- The only key on a domed appliance cover; a finger presses it, sometimes a wet one. 30,000 a year.
- Heights are from the circuit board's upper face, positions from the switch's axis.
- Cover opening: 18.7 mm square at the top, corners of 5.25 mm. The cover's outer surface there is at 11 mm, and the key should lie flush. The surface is curved to a radius of 145 mm along x and 735 mm along y, with its crown at x = 0, y = -54.5, so it falls by 1.35 mm toward +y over the key's width. The rim's underside is at 7.2 mm.
- Switch: body 6 x 6 mm and 3.5 mm high; round stem of 3.5 mm, its end at 9 mm. It travels 0.3 mm, with its own spring and stop.
- Two status lamps on the board must show through the key, and an infrared receiver at x = 1.5, y = -7 must see through it.
- The key goes in from inside and mustn't fall out.

Light and infrared have to pass, so the key is moulded in smoke-tinted clear ABS, with a 1.6 mm top that follows the cover's dome. At 18.2 mm square it has 0.25 mm of gap all round.

A flange at its foot is 21.2 mm wide, more than the opening, so the key can't come out. The flange lies 0.4 mm under the rim, and the switch alone sets the rest position.

In the middle, a small post bears on the stem's end. Four curved fingers round it grip the stem with 0.04 mm of interference each, which holds the key without glue or screws. They end 0.7 mm above the switch's body, more than the 0.3 mm travel.

The skirt would come down over the infrared receiver, so a notch 8 mm wide is cut through the flange there. The mould parts under the flange.

CAD program (CadQuery, mm):

```python
"""Button. The circuit board's upper face is at z = 62 here, and the switch's axis at x = 0, y = 65.5; z points out of the cover."""

import math
import cadquery as cq

HEIGHT = 75
DRAFT = 0.7
CROWN_Y = 11
DOME_ALONG = 735
DOME_ACROSS = 145
BUTTON_Y = 65.5
BUTTON_W = 18.2
BUTTON_R = 5
BOARD_T = 1.6
KEY_BOARD_Z = 60.4
KEY_FLANGE_Z = 68.8
KEY_FLANGE_T = 1.2
SWITCH_H = 3.5
STEM_D = 3.5
STEM_L = 5.5
STEM_GRIP = 0.04
RECEIVER_AT = (1.5, -7)


def lean(height, angle=DRAFT):
    return abs(height) * math.tan(math.radians(angle))


def dome_z(x, y):
    return HEIGHT - DOME_ACROSS + math.sqrt(DOME_ACROSS**2 - x**2) - (y - CROWN_Y) ** 2 / (2 * DOME_ALONG)


def dome(inset=0):
    """All that lies under the doubly curved top."""
    r, half, sections = DOME_ACROSS - inset, 75, []
    for step in (-160, 0, 160):
        top = HEIGHT - inset - step**2 / (2 * (DOME_ALONG - inset))
        edge = top - r + math.sqrt(r**2 - half**2)
        section = (
            cq.Workplane("XZ", origin=(0, CROWN_Y + step, 0))
            .moveTo(-half, edge)
            .threePointArc((0, top), (half, edge))
            .lineTo(half, -10)
            .lineTo(-half, -10)
            .close()
        )
        sections.append(section.val())
    return cq.Workplane(obj=cq.Solid.makeLoft(sections))


def post(x, y, d, root, tip, angle=DRAFT):
    """A round boss or core pin, d across at its tip."""
    direction = cq.Vector(0, 0, math.copysign(1, tip - root))
    return cq.Workplane(
        obj=cq.Solid.makeCone(d / 2 + lean(tip - root, angle), d / 2, abs(tip - root), cq.Vector(x, y, root), direction)
    )


def rib(x, y, w, h, root, tip):
    """A drafted block, w x h at its tip."""
    more = 2 * lean(tip - root)
    return cq.Workplane("XY", origin=(x, y, root)).rect(w + more, h + more).extrude(tip - root, taper=DRAFT)


KEY_BOARD_TOP = KEY_BOARD_Z + BOARD_T


def key(more, root, tip):
    """The button's plan, grown by more, as a solid that narrows from z = root to z = tip."""
    width = BUTTON_W + 2 * more
    key_plan = cq.Sketch().rect(width, width).vertices().fillet(BUTTON_R + more).reset()
    return cq.Workplane("XY", origin=(0, BUTTON_Y, root)).placeSketch(key_plan).extrude(tip - root, taper=DRAFT)


def receiver_notch():
    """It lets the button's skirt dip over the infrared receiver."""
    return rib(RECEIVER_AT[0], BUTTON_Y - BUTTON_W / 2, 8, 5, KEY_FLANGE_Z - KEY_FLANGE_T - 1, KEY_FLANGE_Z + 0.2)


foot, switch_top = KEY_FLANGE_Z - KEY_FLANGE_T, KEY_BOARD_TOP + SWITCH_H
button = (
    key(lean(4), KEY_FLANGE_Z, 76)
    .intersect(dome())
    .faces(">Z")
    .edges()
    .fillet(0.4)
    .union(key(1.5, foot, KEY_FLANGE_Z))
    .cut(key(-1.4, foot - 1, 76).intersect(dome(1.6)))
    .cut(receiver_notch())
)

# A pad bears on the switch's stem, and four springy fingers grip it
root, tip, r = dome_z(0, BUTTON_Y) - 1, switch_top + 0.7, STEM_D / 2
finger = (
    cq.Workplane("XZ")
    .polyline([(r - STEM_GRIP, root), (r - STEM_GRIP, tip + 0.4), (r + 0.2, tip), (r + 1.15, tip), (r + 1.22, root)])
    .close()
    .revolve(54, (0, 0, 0), (0, 1, 0))
)
for a in range(45, 360, 90):
    button = button.union(finger.rotate((0, 0, 0), (0, 0, 1), a - 27).translate((0, BUTTON_Y, 0)))
button = button.union(post(0, BUTTON_Y, STEM_D - 1, root, switch_top + STEM_L))

result = button
```
